A square vacuum chamber, 311 mm outside with 3 mm stainless walls, would collapse without stiffening; this part is half of a frame round it, and three frames stand at 125 mm pitch. Full vacuum loads each side of a frame with 12.7 N/mm, at up to 200 °C. The halves meet at mid-height, where a weld bead runs along each side wall. From the chamber's centre, a 2 mm trestle is bolted on by M6 bolts 130 mm to either side and 173 mm below; there is no reach for a spanner behind. Insulation ends 45 mm from the wall. Yearly need: 2,400.

The corner moment of a square frame governs: 12.7 × 346² / 12 = 127,000 N·mm. A depth of 35 mm and a thickness of 8 mm, less the fitting gap, give 8 × 34.2² / 6 = 1,560 mm³ and 81 MPa, or 88 with direct compression. Stainless 304 yields at about 130 MPa at 200 °C. A depth of 25 mm would reach about 153 MPa. The 35 mm also stays inside the insulation.

The part is a U, laid on from above or below. It clears the side walls by 0.8 mm, which stitch welds bridge. The inner corners of its ends are cut back by 4 mm to clear the chamber's seams.

Two M6 threads through the full 8 mm take the trestle's bolts without nuts. The U's are laser-cut from 304 plate, nested one in another to save sheet, then drilled and tapped in a jig.

The model, in FreeCAD:

```python
"""Rib."""

import FreeCAD as App
import Part
from FreeCAD import Vector

BORE = 305
WALL = 3
BOX = BORE + 2 * WALL
WELD_GAP = 0.2
FRAME_GAP = 0.8
RIB_W, RIB_T, SEAM_RELIEF = 35, 8, 4
RIB_BOLTS = [(y, -(BOX + RIB_W) / 2) for y in (-130, 130)]


def pierce(shape, points, d, depth):
    """Round holes that go down from z = 0."""
    holes = [Part.makeCylinder(d / 2, depth, Vector(x, y, -depth)) for x, y in points]
    return shape.cut(holes)


def half_plate(width, length, radius):
    """The -y half of a plate with rounded corners, its top at z = 0."""
    plate = Part.makeBox(width, length / 2, RIB_T, Vector(-width / 2, -length / 2, -RIB_T))
    corners = [
        e for e in plate.Edges
        if abs(e.CenterOfMass.z + RIB_T / 2) < 0.01 and abs(e.CenterOfMass.y + length / 2) < 0.01
    ]
    return plate.makeFillet(radius, corners)


# Half a frame, laid on from below or above and welded to the other half; its ends clear the chamber's seams
rib = half_plate(BOX + 2 * RIB_W, BOX + 2 * RIB_W, 12)
rib = rib.cut(half_plate(BOX + 2 * FRAME_GAP, BOX + WELD_GAP, 2 * WALL))
seam_edges = [
    e for e in rib.Edges
    if abs(e.CenterOfMass.z + RIB_T / 2) < 0.01
    and abs(e.CenterOfMass.y) < 0.01
    and abs(abs(e.CenterOfMass.x) - (BOX / 2 + FRAME_GAP)) < 0.01
]
rib = rib.makeChamfer(SEAM_RELIEF, seam_edges)
rib = pierce(rib, RIB_BOLTS, 6, RIB_T)

result = rib
Part.show(result)
```
